While a robot swings a 25 kg bag about, a small cylinder presses on top of it so that it can't shift. We need the plate that touches the bag.

The bag is 600 × 400 mm or 600 × 330 mm, paper or woven plastic, and tears on anything sharp. The cylinder's foot is 118 mm along the bag and 50 mm across it, with four M6 threads at 44 × 34 mm, the longer spacing along the bag. It pushes with 190 N (a 40 mm piston at 1.5 bar) and travels 100 mm at 300 mm/s, so keep the weight down.

With narrow bags one jaw comes to within 158 mm of the cylinder's centre line, measured across the bag. Bags are lumpy: assume the whole push may land at one end of the plate. There are two on each gripper, 600 a year.

The plate must spread 190 N without showing the bag a sharp edge. I make it from 4 mm sheet in 5052-H32, laser-cut, milled round along its lower edge, with both long edges bent up, then painted. This alloy bends well at an inner radius equal to its thickness.

The flat is 450 × 220 mm. The lips are 30 mm long and rise by 20°, so a bulging bag meets a slope. Over the lips it measures 276 mm, which stays 20 mm clear of the jaw on narrow bags.

The two short ends have no lips: cut square, they would press on the bag with sharp edges and corners, which can tear it, and the whole push may land there. So the four corners are rounded to 15 mm, and the lower edge to 3 mm all the way round. Only the upper 1 mm of the sheet's edge stays square, away from the bag.

If the whole push lands at one end, it acts 166 mm from the cylinder's foot: 31.5 N m. The flat alone has a section modulus of 220 × 4²/6 = 587 mm³, so the stress is 54 MPa, against a yield of about 190. The lips stiffen it further.

Four 6.6 mm holes match the foot. The heads of their M6 screws stand 6 mm below the plate and press on the bag, so that needs a trial with paper bags.

The part in CadQuery (millimetres):

```python
"""Hold-down plate."""

import math
import cadquery as cq

CLEAR = {2.5: 2.7, 3: 3.2, 4: 4.5, 5: 5.5, 6: 6.6, 8: 9, 10: 11, 12: 13.5, 16: 17.5, 24: 26}
PRESS_PLATE, PRESS_SHEET, PRESS_LIP, PRESS_LIP_ANGLE = (450, 220), 4, 30, 20
PRESS_CORNER, PRESS_EDGE = 15, 3  # radii of the four corners and of the lower edge, which lies on the bag


def polar(r, angle, about=(0, 0)):
    return about[0] + r * math.cos(math.radians(angle)), about[1] + r * math.sin(math.radians(angle))


half = PRESS_PLATE[1] / 2
lip = polar(PRESS_LIP, PRESS_LIP_ANGLE, (half, PRESS_SHEET / 2))
lip_top = polar(PRESS_SHEET / 2, PRESS_LIP_ANGLE + 90, lip)
lip_bottom = polar(PRESS_SHEET / 2, PRESS_LIP_ANGLE - 90, lip)
mitre = PRESS_SHEET / 2 * math.tan(math.radians(PRESS_LIP_ANGLE / 2))

# right half of the section, from the bottom of the plate round the lip to the top
section = [(half + mitre, 0), lip_bottom, lip_top, (half - mitre, PRESS_SHEET)]
part = (
    cq.Workplane("XZ")
    .polyline(section + [(-x, z) for x, z in reversed(section)])
    .close()
    .extrude(PRESS_PLATE[0] / 2, both=True)
)

# bends, inside and outside
part = part.faces("|Z").faces(">Z").edges("|Y").fillet(PRESS_SHEET)
part = part.faces("<Z").edges("|Y").fillet(2 * PRESS_SHEET)

part = (
    part.faces("|Z").faces(">Z")
    .workplane(origin=(0, 0, 0))
    .rarray(34, 44, 2, 2)
    .hole(CLEAR[6])
)

part = part.faces("<X or >X").edges("not |Y").fillet(PRESS_CORNER)
part = part.edges("|X").edges("<Z").fillet(PRESS_EDGE)  # from the two ends it runs on round the whole lower edge

result = part
```
